On top of a small moulded lid there is an open pocket, left by the mould's core, exactly where the fitter's thumb presses. Close it neatly. The lid has a recess for this: 15.2 × 13.2 mm, 0.4 deep, corner radius 0.8. From the recess's centre, the pocket is 6.6 × 11 mm, its long side along the 13.2, and shifted 3.1 mm along the 15.2. That leaves a flat border at least 1 mm wide all round to fix to.

A thumb may push with 20 N in the middle of the pocket. The surface is touched all day, outdoors, and should keep looking clean. 4,000 a year.

With 20 N in the middle of a 6.6 mm span, the bending moment is 20 × 6.6 / 4 = 33 N mm. A 0.5 mm plate, counted over the pocket's 11 mm, has a section modulus of 0.46 mm³, so it sees 72 MPa. Aluminium 5052-H32 yields near 190, so 0.5 is thick enough.

I make it 15 × 13 mm with 0.8 corners, which leaves 0.1 of play on each side. It stands 0.1 above the recess, and the rest of its edge is hidden. It is glued to the border.

Laser cutting needs no tool for such a small blank. Tumbling takes off the burr that a thumb would feel, and clear anodising keeps the metal from staining.

The model, in CadQuery:

```python
"""Lid plate."""

import cadquery as cq

FOIL = 0.5

LID_PLATE = (15, 13)
thickness = FOIL

result = (
    cq.Workplane("XY")
    .rect(*LID_PLATE)
    .extrude(thickness)
    .edges("|Z")
    .fillet(0.8)
)
```
